A robot's bumper slides on two 12 mm rods, and this block holds the linear ball bush of one rod on the chassis plate. The bush is 21 mm in diameter and 57 mm long; the rod's axis runs 20 mm above the plate. Measured from the block's middle on the plate, M5 threads lie at 16 mm to the right and 22 mm forward, seen from behind, and at the opposite corner. A return spring of 20 mm outside diameter pushes on the front and must stay centred round the rod. At the back an 18 mm washer on the rod's end stops the outward stroke. A switch stands 26 mm from the axis on one side. A touch at the bumper's corner puts about 8 N·m across the rod, and the two rods of a bumper must run parallel without binding. Plan for 160 a year, indoors.

The rod runs freely only if the bush sits straight, so one bore does most of the work. The block is sawn from 6061 aluminium bar, milled to 44 × 66 × 34 mm and bored 21 H7 from the front, 62 mm deep. The bush goes to the bottom and is glued. The 5 mm left in front of it forms a cup that centres the 20 mm spring with 0.5 mm all round.

At the back 4 mm of metal stays, with a 13 mm hole for the rod. It is the shoulder for the bush and the face that the washer strikes.

Over its 57 mm the bush turns 8 N·m into about 140 N at each end. Two M5 screws at opposite corners hold the block. Their 5.5 mm holes leave play, so they are tightened last, with both rods in place, and the blocks line themselves up on the plate. The play can't correct a rod that slopes up or down: for that the bore must lie parallel to the milled underside, within 0.05 mm over its length.

The model, in FreeCAD:

```python
"""Guide block. A 21 H7 seat for the ball bush; its screws are tightened last, with the rods in."""

import FreeCAD as App
import Part
from FreeCAD import Vector

PLATE_Z = 130
PLATE = 6
FLOOR_Z = PLATE_Z + PLATE
ROD_Z = 156
ROD_D = 12
GUIDE = (44, 66, 34)
BALL_BUSH, BUSH_SUNK = (21, 57), 5  # LM12LUU; the room in front of it centres the spring
CLEAR = {3: 3.4, 4: 4.5, 5: 5.5, 6: 6.6, 8: 9}  # clearance holes
DOWN, INWARD = Vector(0, 0, -1), Vector(0, 1, 0)


def bore(places, d, deep, way):
    return [Part.makeCylinder(d / 2, deep, place, way) for place in places]


GUIDE_HOLES = [(-16, -22), (16, 22)]
BUSH_SEAT = BUSH_SUNK + BALL_BUSH[1]
ROD_WAY = ROD_D + 1


def guide_mouth():
    return Vector(0, -GUIDE[1] / 2, ROD_Z - FLOOR_Z)


def seat_chamfer(places, d, way):
    return [Part.makeCone(d / 2 + 0.5, d / 2 - 0.5, 1, place, way) for place in places]


part = Part.makeBox(*GUIDE, Vector(-GUIDE[0] / 2, -GUIDE[1] / 2, 0))
cuts = bore([guide_mouth()], BALL_BUSH[0], BUSH_SEAT, INWARD)
cuts += bore([guide_mouth()], ROD_WAY, GUIDE[1], INWARD)
cuts += seat_chamfer([guide_mouth()], BALL_BUSH[0], INWARD)
cuts += bore([Vector(x, y, GUIDE[2]) for x, y in GUIDE_HOLES], CLEAR[5], GUIDE[2], DOWN)
for tool in cuts:
    part = part.cut(tool)

result = part.removeSplitter()
Part.show(result)
```
